Each caster of a robotic mower turns on 608 ball bearings (8 × 22 × 7 mm), both at its swivel and at its wheel. This part keeps the steel caster arm 7 mm away from the nearest bearing, and passes the bolt's clamping force to the inner ring only.

- Bolt: M8, running through it.
- Arm: flat face with a hole of 8.4 mm.
- Bearing: the inner ring's face ends at 12.5 mm diameter. The seal beyond it lies 0.3 mm behind that face and must not be touched.
- Clamping force: about 5 kN, and it must not relax over the years.
- Wet grass, soil and fertiliser, without a cover.
- 80,000 a year, for a low-cost consumer product.

A plastic bush would creep under a lasting 5 kN and let the bolt go slack, so this is metal, and stainless because it sits in wet grass.

The bearing's inner ring sets the outside: when centred, 12 mm stays 0.25 mm inside the ring's edge all round. The play on the bolt lets the spacer slip sideways by 0.2 mm or a little more, so its edge can come level with the ring's or just pass it; the seal, 0.3 mm behind the face, is still not touched. The bore of 8.4 mm passes the M8 bolt and matches the arm's hole. The end face is then π/4 × (12² − 8.4²) = 58 mm², and 5 kN presses on it with about 87 MPa, well below the yield of 304.

Both diameters are those of a 12 × 1.8 mm tube, so no turning is needed. At 80,000 a year, sawing the tube to 7 mm is the cheapest way. The cut must be square, because both ends carry the clamping force.

The part in build123d (millimetres):

```python
"""Short spacer."""

import math
from build123d import *

SHORT_SPACER = 7
SPACER_TUBE = (12, 1.8)


def outline(corners, inset=0, on=Plane.XY):
    """A flat face through corners (u, v, radius), drawn in by inset."""
    if sum(a[0] * b[1] - a[1] * b[0] for a, b in zip(corners, [*corners[1:], corners[0]])) < 0:
        corners = corners[::-1]
    spots, runs = [Vector(p[0], p[1]) for p in corners], []
    for k, spot in enumerate(spots):
        come, go = (spot - spots[k - 1]).normalized(), (spots[(k + 1) % len(spots)] - spot).normalized()
        turn = math.atan2(come.cross(go).Z, come.dot(go))
        inward = Vector(-(come + go).Y, (come + go).X).normalized()
        spot, hand = spot + inward * (inset / math.cos(turn / 2)), math.copysign(1, turn)
        r = corners[k][2] - inset * hand if len(corners[k]) > 2 and corners[k][2] else 0
        reach = max(r, 0) * math.tan(abs(turn) / 2)
        runs.append([spot - come * reach, spot + inward * (hand * r * (1 / math.cos(turn / 2) - 1)), spot + go * reach] if r > 0 else [spot])
    edges = []
    for run, following in zip(runs, runs[1:] + runs[:1]):
        if len(run) > 1:
            edges.append(Edge.make_three_point_arc(*run))
        edges.append(Edge.make_line(run[-1], following[0]))
    return on * Face(Wire(edges))


def rect(x0, x1, y0, y1, r=0):
    return [(x0, y0, r), (x1, y0, r), (x1, y1, r), (x0, y1, r)]


def round_piece(corners):
    with BuildPart() as piece:
        with BuildSketch(Plane.XZ):
            add(outline(corners))
        revolve(axis=Axis.Z)
    return piece.part


length = SHORT_SPACER

d, wall = SPACER_TUBE

result = round_piece(rect(d / 2 - wall, d / 2, 0, length))
```
